A formed ABS dome, 3 mm thick, covers the shoulder of a robot arm. It needs a stand-off near its front edge that ties it to the casting behind.

What is given, measured from the casting's milled face:
- The face has a round seat 31 across. An M5 screw comes through its centre from behind and reaches 9 mm beyond the face.
- The dome's inner surface crosses the screw's axis about 155 mm out, and its normal stands roughly 55° off that axis.
- The dome must not be drilled or marked outside.
- The screw is undone for service, so the thread must last.
- A person may lean on the dome with 200 N.
- Indoor use, 120 a year. The dome's surface is available as CAD data.

The outside must stay unmarked, so the post is glued to the dome and screwed to the casting. ABS bonds well to an ABS dome, and at 120 a year printing copies the curved end without a tool.

The foot is 28 across and sits inside the 31 seat. From there the post widens as a cone, at a rate of 28 mm of diameter in 260, which gives the glue more area. Its end follows the dome's inner surface with a gap of 0.15 for the adhesive. On such a slope the high side would run out to a thin edge, so the last 10 mm are cut off square.

A 6 mm bore, 18 deep, takes a brass M5 insert and leaves room for the screw's tip. Printed solid and standing on its foot, the post carries 200 N along its axis on about 590 mm², or 0.34 MPa. A push square to the dome also bends it: 164 N × 155 mm / 2,150 mm³ = 12 MPa at the foot, if the dome and its other posts take no share. That pulls across the layers and is to be tested. The same push tips the foot about its rim, and only the screw holds it: 164 N × 155 mm / 14 mm, less the 115 N that press the foot down, pulls on the insert with 1,700 N. Printed ABS may let go of an M5 insert at that, so the test is to be made with 200 N on a dome that is screwed down, and the insert checked after it.

The part in FreeCAD (millimetres):

```python
"""Dome post front. A post with an insert, bonded inside a shell in a fixture that holds the shell by its trimmed rim and the posts by their inserts

The casting's milled face is y = 0, and the screw's axis runs along y at x = 205, z = 320.
"""

import FreeCAD as App
import Part
from FreeCAD import Vector
from math import asin, cos, dist, hypot, pi, radians, sin, tan


def smooth(rows, at):
    """The row at a station, on curves that pass through the given rows and never overshoot them."""
    k = min(max(sum(r[0] <= at for r in rows) - 1, 0), len(rows) - 2)
    step = rows[k + 1][0] - rows[k][0]
    t = (at - rows[k][0]) / step
    row = [at]
    for c in range(1, len(rows[0])):
        before, here, after = ((rows[i + 1][c] - rows[i][c]) / (rows[i + 1][0] - rows[i][0])
                               for i in (max(k - 1, 0), k, min(k + 1, len(rows) - 2)))
        p, q = (2 * r * here / (r + here) if r * here > 0 else 0 for r in (before, after))
        row.append(rows[k][c] + step * t * (p * (1 - t) ** 2 + here * t * (3 - 2 * t) + q * t * (t - 1)))
    return row


def evenly(points, count):
    """So many points at even steps along a line of points."""
    run = [0]
    for a, b in zip(points, points[1:]):
        run.append(run[-1] + dist(a, b))
    picked = []
    for k in range(count):
        s = run[-1] * k / (count - 1)
        i = min(sum(r <= s for r in run), len(run) - 1) - 1
        t = (s - run[i]) / (run[i + 1] - run[i] or 1)
        picked.append(tuple(a + (b - a) * t for a, b in zip(points[i], points[i + 1])))
    return picked


def fade(value, start, end):
    """Rises gently from 0 at start to 1 at end."""
    t = min(max((value - start) / (end - start), 0), 1)
    return t * t * (3 - 2 * t)


WALL = 3  # of the formed covers
FORM_DRAFT = tan(radians(3))
OVERRUN = 12  # each half runs so far past its seam before it is trimmed


def closing(end):
    """Stations (depth, share of the width, share of the height) over a round end."""
    depth, across, high = end
    first = asin(0.08 ** (across / 2))
    turns = [first + (pi / 2 - first) * (k / 60) ** 2 for k in range(60)]
    return [((1 - cos(t) ** (2 / across)) * depth, sin(t) ** (2 / across), sin(t) ** (2 / high)) for t in turns]


def net(rows, end, rings, count):
    """Sections of points on the half of the skin that lies beyond its seam, y = 0."""
    first, last = rows[0][0], rows[-1][0]
    high = last - end[0]
    stations = [(first + (high - first) * k / 140, 1, 1) for k in range(141)]
    stations += [(last - d, a, b) for d, a, b in reversed(closing(end))]
    sections = []
    for along, narrow, thin in stations:
        _, a0, a1, y1, n = smooth(rows, along)
        half, crest = (a1 - a0) / 2 * narrow, y1 * thin
        arch = []
        for k in range(121):
            c, s = cos(pi * k / 120), sin(pi * k / 120)
            r = (abs(c) ** n + abs(s) ** n) ** (1 / n)
            arch.append((c / r, crest * s / r))
        inward = FORM_DRAFT * (fade(along, first + 200, first) - fade(along, last - 200, last))
        section = []
        for share, h in [(1, -OVERRUN), *arch, (-1, -OVERRUN)]:
            off = share * (half - FORM_DRAFT * h / (1 + (h / (max(crest, 60) * (n - 1.7))) ** 2))
            z, x = along + inward * h, (a0 + a1) / 2 + off
            section.append((z, x, turret_relief(z, x, h) if h > 1 else h))
        sections.append(evenly(section, count))
    lines = [evenly(line, rings) for line in zip(*sections)]
    return [[Vector(x, y, z) for z, x, y in section] for section in zip(*lines)]


def sculpt(grid, inset):
    """The room that is left inside a wall of that thickness, as a solid."""
    wires = []
    for i, section in enumerate(grid):
        square = (section[0] - section[-1]).cross(section[len(section) // 2] - section[0]).normalize()
        points = []
        for j, point in enumerate(section):
            onward = section[min(j + 1, len(section) - 1)] - section[max(j - 1, 0)]
            if i == 0:
                inward = square.cross(onward)
            elif i < len(grid) - 1:
                inward = (grid[i + 1][j] - grid[i - 1][j]).cross(onward)
            else:
                inward = square * -1
            points.append(point + inward.normalize() * inset)
        curve = Part.BSplineCurve()
        curve.interpolate(Points=points, Parameters=[float(j) for j in range(len(points))])
        wires.append(Part.Wire([curve.toShape(), Part.LineSegment(points[-1], points[0]).toShape()]))
    return Part.makeLoft(wires, True, False, False, 8)


def turret_relief(z, x, y):
    """The V crease in the dome."""
    crease = 332 + 0.5 * hypot(x - 10, 12)
    return y + 9 * fade(z, crease + 10, crease - 10) * fade(z, 255, 325) * fade(abs(x - 10), 230, 120)


# z, x from, x to, y to, fullness
TURRET_SKIN = (
    (222, -261, 261, 260, 2),
    (262, -260, 261, 259, 2),
    (350, -249, 261, 251, 2.05),
    (450, -226, 262, 240, 2.2),
    (540, -192, 262, 226, 2.3),
    (655, -125, 258, 208, 2.3),
)
TURRET_END = (185, 2.45, 2.7)  # depth, fullness across, fullness in y of the round end
DOME_POST_D = 28
GLUE_GAP = 0.15
spot = Vector(205, 0, 320)
along_y = Vector(0, 1, 0)
d = DOME_POST_D
top = 174.955  # the tip is blunted by 10

# The post doubles its diameter over 260
post = Part.makeCone(d / 2, d / 2 * (1 + top / 260), top, spot, along_y)
post = post.common(sculpt(net(TURRET_SKIN, TURRET_END, 56, 52), WALL + GLUE_GAP))
post = post.cut(Part.makeCylinder(6 / 2, 18, spot, along_y))

result = post
Part.show(result)
```
